Both front wheels of a bump-and-go toy car share one axle, which turns at up to 271 rpm in a small plastic turret. Along the axle, from the turret's swivel axis: a pinion with a 2.78 mm bore sits from -4.9 to -2.6 mm; the turret's walls, 5.5 to 6.8 mm out on both sides, have open slots 3.0 mm wide on the pinion's side and 3.7 mm on the other; and wheel hubs with 1.92 mm bores begin 7.2 mm out and end at 12. All three pressed parts must find their places without gauges, and the axle must not go in the wrong way round. A child may push sideways with 20 N at one tyre's tread, 9 mm from the axis. 50,000 a year.

Four steps do the placing: 2.0 mm for 5.0 mm, 2.8 mm for 4.6 mm, 3.5 mm for 9.8 mm, and 2.0 mm for 5.0 mm, in all 24.4 mm. The pinion is pressed along the 2.8 mm part until it meets the 3.5 mm one, and each hub stops where its 2 mm end begins. Knurls under all three keep them from turning.

The two journals run with 0.2 mm of play in their slots, and since they differ, the thick one won't enter the narrow slot, so the axle fits one way only.

A 20 N push at the tread bends a wheel seat with 20 × 9 = 180 N·mm, or about 230 MPa in 2 mm. C45 steel takes that, short of yielding at some 370 MPa. The blank is cut from wire, cold extruded to its steps, knurled by rolling and nickel plated, which is quicker than turning so small a part.

CAD program (build123d, mm):

```python
"""Drive axle, along z from its end on the pinion's side; the turret's swivel axis crosses it at z = 12.2.

The pinion and both hubs are each pressed home against a step. The straight knurls under them, with crests 0.04 proud, are drawn smooth.
"""

from build123d import *

SHAFT_D = 2.0
PINION_W = 2.3
PINION_X = -4.9
TYRE_W = 4.0
TYRE_X = 8.0
DRIVE_FLANGE_T = 0.8
DRIVE_AXLE_L = 2 * (TYRE_X + TYRE_W + 0.2)
AXLE_JOURNALS = (2.8, 3.5)  # beside the pinion and away from it: their steps stop the pinion and hubs, and the axle fits the turret one way only
HUB_STOP, PINION_STOP = TYRE_X - DRIVE_FLANGE_T, PINION_X + PINION_W
HUB_SEAT = (SHAFT_D, DRIVE_AXLE_L / 2 - HUB_STOP)
AXLE_STEPS = (HUB_SEAT, (AXLE_JOURNALS[0], HUB_STOP + PINION_STOP), (AXLE_JOURNALS[1], HUB_STOP - PINION_STOP), HUB_SEAT)
UP = (Align.CENTER, Align.CENTER, Align.MIN)


def rod(*steps):
    """A shaft up from z = 0, of steps (diameter, length), with chamfered ends."""
    with BuildPart() as part:
        z = 0
        for d, length in steps:
            with Locations((0, 0, z)):
                Cylinder(d / 2, length, align=UP)
            z += length
        ends = part.edges().filter_by(GeomType.CIRCLE).group_by(Axis.Z)
        chamfer(ends[0] + ends[-1], 0.2)
    return part.part


result = rod(*AXLE_STEPS)
```
